Staff lock a hospital trolley's castors by rocking a foot pedal at either side. Design that pedal, 400 a year.

It sits on the end of an 11 mm hexagon bar, which has corners at top and bottom when the pedal is level. The bar's axis is level, 193 mm above the floor, and its end stands 24 mm out from the frame's face. The pedal turns with the bar, 30° each way from level, and must not rub on that face. Castor wheels can swivel underneath; their tops are 125 mm above the floor.

A foot presses down on either end of the pedal with up to 700 N. Each end takes a glued rubber disc, 34 mm in diameter and 3 mm thick, which must stand proud. The pedal must come off for service, and play on the hexagon should be taken up. Expect wet shoes and daily cleaning.

A rocker with a blind hexagon socket, round ends and recesses would take many set-ups to machine. I investment cast it in A356 aluminium, then drill and tap one hole and powder coat it.

The treads sit 79 mm from the axis, on 40 mm round ends. At 30° the lower end is still about 136 mm above the floor, 11 mm over the wheels.

The arm is 18 mm wide and 16 mm thick. At the hub, 700 N × 65 mm gives about 60 MPa.

The hub is 28 mm in diameter and 38 mm long. Its socket is 11.4 mm across flats and 24 mm deep, so the bar ends 0.5 mm short of the bottom when the pedal stands 0.5 mm off the frame. The closed outer end covers the bar. An M6 set screw in an 18 mm boss takes up the play and holds the pedal on.

Recesses 35 mm wide and 2 mm deep leave the treads 1 mm proud. The metal is poured through the screw's boss, and a riser under each tread feeds its arm.

CAD program (FreeCAD, mm):

```python
"""Pedal, drawn level: y points out along the bar, z up.
The origin is on the bar's axis at the hub's inner face, 0.5 mm off the frame's face."""

import math

import FreeCAD as App
import Part
from FreeCAD import Vector

PLAY = 0.5
SIDES = (-1, 1)
CASTOR_Y = 332
SOCKET_D = 38
HEX_AF = 11
HEAD_BAR_L = 750
PEDAL_R, PEDAL_PAD, PEDAL_T, PEDAL_HUB, PEDAL_HUB_L, PEDAL_ARM_Y = 79, 40, 16, 28, 38, 24
TREAD_D, TREAD_T, PEDAL_SCREW_Y, PEDAL_BOSS = 34, 3, 12, 18
PEDAL_Y = CASTOR_Y + SOCKET_D / 2 + PLAY


def edges_in(shape, low, high):
    """The edges whose centres lie in the box from low to high."""
    box = App.BoundBox(*low, *high)
    return [e for e in shape.Edges if box.isInside(e.CenterOfMass)]


def pedal_casting():
    """Without its socket and its screw hole."""
    hub = Part.makeCylinder(PEDAL_HUB / 2, PEDAL_HUB_L, Vector(0, 0, 0), Vector(0, 1, 0))
    hub = hub.makeFillet(
        6, edges_in(hub, (-1, PEDAL_HUB_L - 1, -1), (1, PEDAL_HUB_L + 1, 1))
    )
    arms = Part.makeBox(
        2 * PEDAL_R, 18, PEDAL_T, Vector(-PEDAL_R, PEDAL_ARM_Y - 3 - 9, -PEDAL_T / 2)
    )
    pads = [
        Part.makeCylinder(
            PEDAL_PAD / 2, PEDAL_T, Vector(s * PEDAL_R, PEDAL_ARM_Y, -PEDAL_T / 2)
        )
        for s in SIDES
    ]
    rocker = arms.multiFuse(pads).removeSplitter()
    # the corners between the arms and the pads
    rocker = rocker.makeFillet(2, edges_in(rocker, (-70, 0, -1), (70, 50, 1)))
    # the seams between the hub and the arms
    pedal = hub.fuse(rocker).removeSplitter()
    pedal = pedal.makeFillet(
        1, edges_in(pedal, (-14.5, 11.5, -8.5), (14.5, 30.5, 8.5))
    )
    tread_z = PEDAL_T / 2 + 1 - TREAD_T
    for s in SIDES:
        tread = Part.makeCylinder(
            TREAD_D / 2 + PLAY, TREAD_T - 1, Vector(s * PEDAL_R, PEDAL_ARM_Y, tread_z)
        )
        tread = tread.makeFillet(
            PLAY, edges_in(tread, (-100, 0, tread_z - 0.5), (100, 50, tread_z + 0.5))
        )
        pedal = pedal.cut(tread)
    boss = Part.makeCylinder(  # the set screw's boss
        PEDAL_BOSS / 2, PEDAL_HUB / 2, Vector(0, PEDAL_SCREW_Y, -PEDAL_HUB / 2)
    )
    return pedal.fuse(boss).removeSplitter()


def pedal_socket():
    r = (HEX_AF + 0.4) / 2 / math.cos(math.radians(30))
    angles = [math.radians(60 * i) for i in range(7)]
    hexagon = Part.makePolygon(
        [Vector(r * math.cos(a), 0, r * math.sin(a)) for a in angles]
    )
    return Part.Face(hexagon).extrude(Vector(0, HEAD_BAR_L / 2 + PLAY - PEDAL_Y, 0))


screw_hole = Part.makeCylinder(  # M6
    3, PEDAL_HUB, Vector(0, PEDAL_SCREW_Y, -PEDAL_HUB)
)

result = pedal_casting().cut(pedal_socket()).cut(screw_hole).removeSplitter()
Part.show(result)
```
